If an underwater vehicle loses power, two weights fall from its keel and it rises. Design the weight; eight a year are needed. Each must weigh at least 55 kg in sea water.

It hangs from a switched magnet with a 130 × 130 mm face and 4 kN of pull on a clean, flat magnetic surface. Take the centre of that face as the datum. The hull is a cylinder of 700 mm radius whose axis lies 330 mm above it, and the weight must not stand out of it. It leaves downward through an opening 182 mm long and 162 mm wide.

On deck and on the crane, at up to 2 g, an M20 × 300 socket-head bolt comes up from below through the weight. It needs about 25 mm of thread in the magnet's centre, and its head must not stand out of the hull either. The bolt is taken out before a dive.

Steel is cheap, dense and magnetic, so the weight is a sawn block of S235, 170 × 150 × 365 mm. That leaves 6 mm all round in the opening, and the lower edges stay 1 mm inside the hull's circle. With its holes the block weighs 72 kg, or 62 kg in sea water.

In air it pulls 0.70 kN on the magnet, so 4 kN holds it 5.7 times over, and 2.8 times at 2 g. That pull needs close contact. The top face is therefore ground and nickel-plated, and stays bare when the rest is painted.

A 22 mm hole runs through the middle, drilled from both ends. From below, a 36 mm counterbore goes 90 mm deep. The bolt then grips 275 mm and reaches 25 mm into the magnet, and its head stays well inside the block.

There the head sits 70 mm up the hole, out of sight, and a bolt forgotten in a dive would keep the weight from falling. The bolt's designer is therefore asked for a 3 mm hole across its head, 4.5 mm from the bearing face, where it passes behind the hexagon socket and leaves the key free. Through it goes a loop of 1 mm wire, 150 mm long, with a red streamer on it that hangs out below the hull until the bolt is taken out.

The wire runs down beside the 30 mm head. As the bolt can stand 1 mm off centre in its hole, the usual 33 mm counterbore could leave only 0.5 mm there, and pinch the wire. At 36 mm at least 2 mm is left.

CAD program (OpenSCAD, mm):

```openscad
// Drop weight, drawn upside down: the origin is the centre of its top face, on the magnet, and z runs downward.

$fn = 96;
eps = 0.01;

DROP_LENGTH = 170;
DROP_WIDTH = 150;
DROP_HEIGHT = 365;
SAFETY_CLEAR = 22;  // clearance hole for the M20 safety bolt
SAFETY_GRIP = 275;
SPOT_D = 36;  // with room for the streamer's wire beside the bolt's head

module safety_hole() {
    translate([0, 0, -eps])
        cylinder(d = SAFETY_CLEAR, h = DROP_HEIGHT + 2 * eps);
    translate([0, 0, SAFETY_GRIP])
        cylinder(d = SPOT_D, h = DROP_HEIGHT - SAFETY_GRIP + eps);
}

difference() {
    translate([-DROP_LENGTH / 2, -DROP_WIDTH / 2, 0])
        cube([DROP_LENGTH, DROP_WIDTH, DROP_HEIGHT]);
    safety_hole();
}
```
